We need the belt pulley at the rear end of a robot's wrist drive tube: 800 a year, running dry inside a closed case.

The tube is steel, 35 mm outside. A circlip on it ends at z 0, the datum, and the pulley may bear against it. The tube's end is at z 25.5. Its key is 6 mm wide, stands 1.5 mm proud and runs from z 7.5 to 21.5.

The belt is a 15 mm wide 5M round-tooth type with its middle at z 16.5. The motor's pulley has 48 teeth and both turn equally fast. Two belt guide rings, 64 mm bore and 83 mm outside, go at z 7.5–8.5 and 24.5–25.5.

Up to z 3.5 another pulley surrounds the tube and leaves a 49 mm opening. Behind, there is room to z 30.

Peak torque is 9.2 Nm, reversing; top speed 4,083 rpm. It must come off for service.

The belt runs 16.5 mm behind the circlip, while another pulley fills the space just in front. A slim 41 mm hub therefore reaches forward through the 49 mm opening to the circlip, and the wide rim starts only at z 7.5.

For equal speed the rim has 48 round grooves and measures 75.3 mm across. Its ends are turned to 64.04 mm, so the guide rings press on. The material is 7075-T6, turned and milled, then hard-anodised against belt wear.

It has to be removable, so the bore is 35.05 mm, a sliding fit, with a broached keyway. At peak the key carries 9.2 / 0.0175 = 526 N on about 8 × 1.5 mm of straight flank, or 44 MPa, which this alloy bears easily.

An M4 set screw presses on the key and holds the pulley along the tube. It is sunk below the teeth, so the belt runs over it freely.

CAD program (CadQuery, mm):

```python
"""A5 pulley."""

import math
import cadquery as cq

PLAY = 0.05
TIGHT = 0.02
EDGE = 0.5
INNER_BEARING_Y = 257
INNER_BEARING_WIDTH = 10
A5_BELT_Y = 285
PULLEY_WIDTH = 18
KEY_DEPTH = 2.5
KEY_HIGH = 4
KEY_PLAY = 0.04
BELT_PITCH, CORD_RISE, GROOVE_R, GROOVE_DEPTH, GROOVE_TIP = 5, 0.57, 1.6, 2.2, 0.5
LARGE_TEETH = 48
LARGE_R = round(BELT_PITCH * LARGE_TEETH / math.tau - CORD_RISE, 2)
LARGE_FLANGE = (64, 83)
A5_TUBE_D = 35
SMALL_CLIP_THICK = 1.5
SCREW_D, SCREW_CLEAR = 4, 4.5


def polar(r, angle):
    return r * math.cos(math.radians(angle)), r * math.sin(math.radians(angle))


def pulley_pitch(tip, teeth):
    """One pitch of a 5M pulley as four arcs (middle, end), each point as (radius, angle): tip radius, groove, tip radius and land. The groove lies on +x."""
    deep, high = tip - GROOVE_DEPTH + GROOVE_R, tip - GROOVE_TIP
    angle = math.degrees(math.acos((deep ** 2 + high ** 2 - (GROOVE_R + GROOVE_TIP) ** 2) / (2 * deep * high)))
    groove, corner, land = cq.Vector(deep, 0), cq.Vector(*polar(high, angle)), cq.Vector(*polar(tip, angle))
    flank = groove + (corner - groove).normalized() * GROOVE_R
    middle = corner + (flank + land - corner * 2).normalized() * GROOVE_TIP
    (flank_r, flank_a), (middle_r, middle_a) = ((p.Length, math.degrees(math.atan2(p.y, p.x))) for p in (flank, middle))
    return [
        ((middle_r, -middle_a), (flank_r, -flank_a)),
        ((tip - GROOVE_DEPTH, 0), (flank_r, flank_a)),
        ((middle_r, middle_a), (tip, angle)),
        ((tip, 180 / teeth), (tip, 360 / teeth - angle)),
    ]


def pulley_face(tip, teeth, level):
    pitch = pulley_pitch(tip, teeth)
    end_r, end_a = pitch[-1][1]
    outline = cq.Workplane("XY", origin=(0, 0, level)).moveTo(*polar(end_r, end_a - 360 / teeth))
    for k in range(teeth):
        turn = 360 * k / teeth
        for (middle_r, middle_a), (r, a) in pitch:
            outline = outline.threePointArc(polar(middle_r, middle_a + turn), polar(r, a + turn))
    return outline.close()


def spun(profile):
    """Revolves a half section of (radius, level) corners."""
    return cq.Workplane("XZ").polyline(profile).close().revolve(360, (0, 0), (0, 1))


def hub_keyway(bore, high=KEY_HIGH - KEY_DEPTH):
    """How far from the axis a hub's keyway reaches."""
    return round(bore) / 2 + high + 0.2


def key_screw_hole(tip, bore, z):
    """M4 onto a pulley's key, sunk below the teeth."""
    mouth = bore / 2 + 8
    screw_r, way_r = SCREW_D / 2, SCREW_CLEAR / 2
    drill_tip = 0.3 * SCREW_CLEAR
    shoulder = mouth - drill_tip * (1 - screw_r / way_r)
    return (
        cq.Workplane("XY", origin=(0, 0, z))
        .polyline([(bore / 2 - 1, 0), (bore / 2 - 1, screw_r), (shoulder, screw_r), (mouth, way_r), (tip + 1, way_r), (tip + 1, 0)])
        .close()
        .revolve(360, (0, 0), (1, 0))
    )


LARGE_SEAT = LARGE_FLANGE[0] + 2 * TIGHT
INNER_BEARING_BACK = INNER_BEARING_Y + INNER_BEARING_WIDTH
A5_PULLEY_Y = INNER_BEARING_BACK + SMALL_CLIP_THICK
A5_RIM = A5_BELT_Y - A5_PULLEY_Y

key = 6
hub_r = 41 / 2
seat_r = LARGE_SEAT / 2
seat_edge = 0.25
bore = A5_TUBE_D + PLAY
start = A5_RIM - PULLEY_WIDTH / 2
length = A5_RIM + PULLEY_WIDTH / 2

# hub and the seats of the two flanges
hub = spun([
    (0, 0), (hub_r - EDGE, 0), (hub_r, EDGE), (hub_r, start),
    (seat_r - seat_edge, start), (seat_r, start + seat_edge),
    (seat_r, length - seat_edge), (seat_r - seat_edge, length), (0, length),
])

# The teeth between the seats of their two flanges.
rim = pulley_face(LARGE_R, LARGE_TEETH, start + 1).extrude(PULLEY_WIDTH - 2)

# bore with a chamfer at each end
bore_cut = spun([
    (0, 0), (bore / 2 + EDGE, 0), (bore / 2, EDGE),
    (bore / 2, length - EDGE), (bore / 2 + EDGE, length), (0, length),
])

keyway = cq.Workplane("XY", origin=(0, 0, -1)).box(
    hub_keyway(bore), key + KEY_PLAY, length + 2, centered=(False, True, False)
)

result = (
    hub.union(rim)
    .cut(bore_cut)
    .cut(keyway)
    .cut(key_screw_hole(LARGE_R, A5_TUBE_D, A5_RIM - 1))
)
```
